A servo's output: it takes torque from the gear train, turns the horn and drives the angle sensor. Heights from its underside, mm.

- Driver: 17 teeth, module 0.5, 20°, shift +0.6, centres 11.5, heights 1.7 to 5.7. Ratio 29:17; 0.88 N m at stall.
- Two bearings, 6 x 10 x 2.5. One stands on a fixed spigot at 0 to 2.5, and its outer ring turns with the gear. The other turns by its inner ring at 8.65 to 11.15.
- Horn: 25-tooth spline, 5.9 across, from 12.2 to about 16; M3 screw.
- Sensor block: soft, 3.25 x 4.85 x 2.3, sides tapered 5°, foot at 2.6.
- Stop pin: 2 mm, knurled, radius 5.6, standing up to 8.1. It takes 157 N; travel is ±110°, with the driver opposite at neutral.
- Free radius: 7.5 at the teeth; on the driver's side 3.45 from 5.7 to 8.2.
- Splashes; 30,000 a year.

Teeth, spline, bearing nest and tapered pocket all lie along one axis, so a powder die forms them together. The shaft is then turned, the M3 thread tapped and the stop pin's hole drilled. The steel is hardened and nickel plated against splashes. Before plating, resin seals its pores, which would otherwise hold the bath's salts and rust under the nickel.

The gear has 29 teeth, shifted −0.6, and measures 14.8 mm. The lower bearing nests in its underside and takes no extra height. Four tooth gaps around the stop pin stay solid: the hole reaches radius 6.58 mm, while the tooth roots lie at 6.33. With the driver opposite and ±110° of travel, this sector never meets it.

The seats are ground to 5.990 and 10.002 mm. After 3 µm of nickel they give the turning rings a light push fit that doesn't load the balls.

The shaft is weakest at the spline, with a 5.3 mm root round the 3 mm thread. There 0.88 N m gives about 34 MPa in shear. The pocket is 0.05 mm smaller than the soft block, which therefore sits without play.

CAD program (CadQuery, mm):

```python
"""Output gear."""

import math
import cadquery as cq

module, teeth, shift, topping = 0.5, 29, -0.6, 0.1
pressure_angle = 20
backlash = 0.015  # off the thickness of each gear's teeth
tip_d = module * (teeth + 2 + 2 * shift - 2 * topping)

lead_in = 0.3
spline_teeth, spline_d, spline_root_d, spline_land = 25, 5.9, 5.3, 0.14
tip_z, spline_l, spline_chamfer = 33.0, 4.8, 0.5
horn_screw_d, horn_thread_l, horn_hole_l, horn_sink_d = 3.0, 5.5, 7.0, 3.6
bearing_bore, bearing_d, bearing_w = 6.0, 10.0, 2.5  # MR106
shoulder_d = 6.5
ring_relief_d = 8.6
ring_relief = 0.1
ring_press, ring_under, nickel_t = 0.004, 0.008, 0.003  # the tightest fit, how far a ring may be under its size, the gear's plating
journal_d, nest_d = bearing_bore - ring_under + ring_press - 2 * nickel_t, bearing_d - ring_press + 2 * nickel_t  # as ground
lower_bearing_z = 16.7
upper_bearing_z = 25.35
end_play = 0.1
output_wheel_t, solid_gaps = 5.4, 4  # the gaps that no pinion reaches are left solid, round the stop pin
key_w, key_l, key_h, key_r, key_draft = 3.2, 4.8, 2.3, 0.8, 5  # the soft key's pocket in the gear
stop_r = 5.6
stop_depth = 2.3
stop_bore = 1.95


def polar(radius, angle):
    return radius * math.cos(angle), radius * math.sin(angle)


def tooth_gaps(height, solid=0):
    """The involute gaps between the teeth, with a tooth standing on +X; so many gaps about it are left solid."""
    m, z, x, pressure = module, teeth, shift, math.radians(pressure_angle)
    base, root, rim = m * z / 2 * math.cos(pressure), m * (z / 2 - 1.25 + x), tip_d / 2 + 0.1 * m
    half_tooth = (math.pi / 2 + 2 * x * math.tan(pressure) - backlash / m) / z

    def flank(radius, side):
        roll = math.acos(min(base / radius, 1))
        return polar(radius, side * (math.pi / z - half_tooth - math.tan(pressure) + pressure + math.tan(roll) - roll))

    foot = root + 0.2 * m  # where the rounded root meets the flank
    middle = (base + rim) / 2
    gap = (
        cq.Workplane("XY")
        .moveTo(*flank(foot, -1))
        .lineTo(*flank(base, -1))
        .threePointArc(flank(middle, -1), flank(rim, -1))
        .lineTo(rim + m, 0)
        .lineTo(*flank(rim, 1))
        .threePointArc(flank(middle, 1), flank(base, 1))
        .lineTo(*flank(foot, 1))
        .threePointArc((root, 0), flank(foot, -1))
        .close()
        .extrude(height)
        .val()
    )
    return (
        cq.Workplane("XY")
        .polarArray(0, (solid + 1) * 180 / z, 360 / z, z - solid, fill=False)
        .eachpoint(lambda loc: gap.moved(loc))
    )


shoulder_h = upper_bearing_z - end_play - lower_bearing_z
output_l = tip_z - lower_bearing_z
key_from = bearing_w + ring_relief
horn_drill_d = horn_screw_d - 0.5
output_outline = [
    (tip_d / 2, 0), (tip_d / 2, output_wheel_t - 0.2), (tip_d / 2 - 0.2, output_wheel_t),
    (shoulder_d / 2, output_wheel_t), (shoulder_d / 2, shoulder_h), (journal_d / 2, shoulder_h), (journal_d / 2, output_l - spline_l - lead_in),
    (spline_d / 2, output_l - spline_l), (spline_d / 2, output_l - spline_chamfer), (spline_d / 2 - spline_chamfer, output_l)]
output_nest = [(0, key_from), (ring_relief_d / 2, key_from), (ring_relief_d / 2, bearing_w),
               (nest_d / 2, bearing_w), (nest_d / 2, lead_in), (nest_d / 2 + lead_in / 2, 0)]
spline_outline = [polar(d / 2, (k + half) * 2 * math.pi / spline_teeth + side * spline_land / d)
                  for k in range(spline_teeth) for half, d in ((0, spline_d), (0.5, spline_root_d)) for side in (-1, 1)]

spline_gaps = (
    cq.Workplane("XY", origin=(0, 0, output_l - spline_l))
    .circle(shoulder_d / 2)
    .polyline(spline_outline)
    .close()
    .extrude(spline_l)
)
pocket = (
    cq.Workplane("XY", origin=(0, 0, key_from))
    .placeSketch(cq.Sketch().rect(key_w, key_l).vertices().fillet(key_r))
    .extrude(key_h, taper=key_draft)
)
stop_hole = (
    cq.Workplane("XY", origin=(stop_r, 0, output_wheel_t))
    .circle(stop_bore / 2)
    .extrude(-stop_depth)
)

gear = (
    cq.Workplane("XZ")
    .polyline(output_nest + output_outline + [(0, output_l)])
    .close()
    .revolve(360, (0, 0), (0, 1))
    .cut(tooth_gaps(output_wheel_t, solid_gaps))
    .cut(spline_gaps)
    .faces(">Z").workplane()
    .cskHole(horn_screw_d, horn_sink_d, 90, depth=horn_thread_l)
    .faces(">Z").workplane()
    .hole(horn_drill_d, horn_hole_l)
    .cut(pocket)
    .cut(stop_hole)
)

result = gear
```
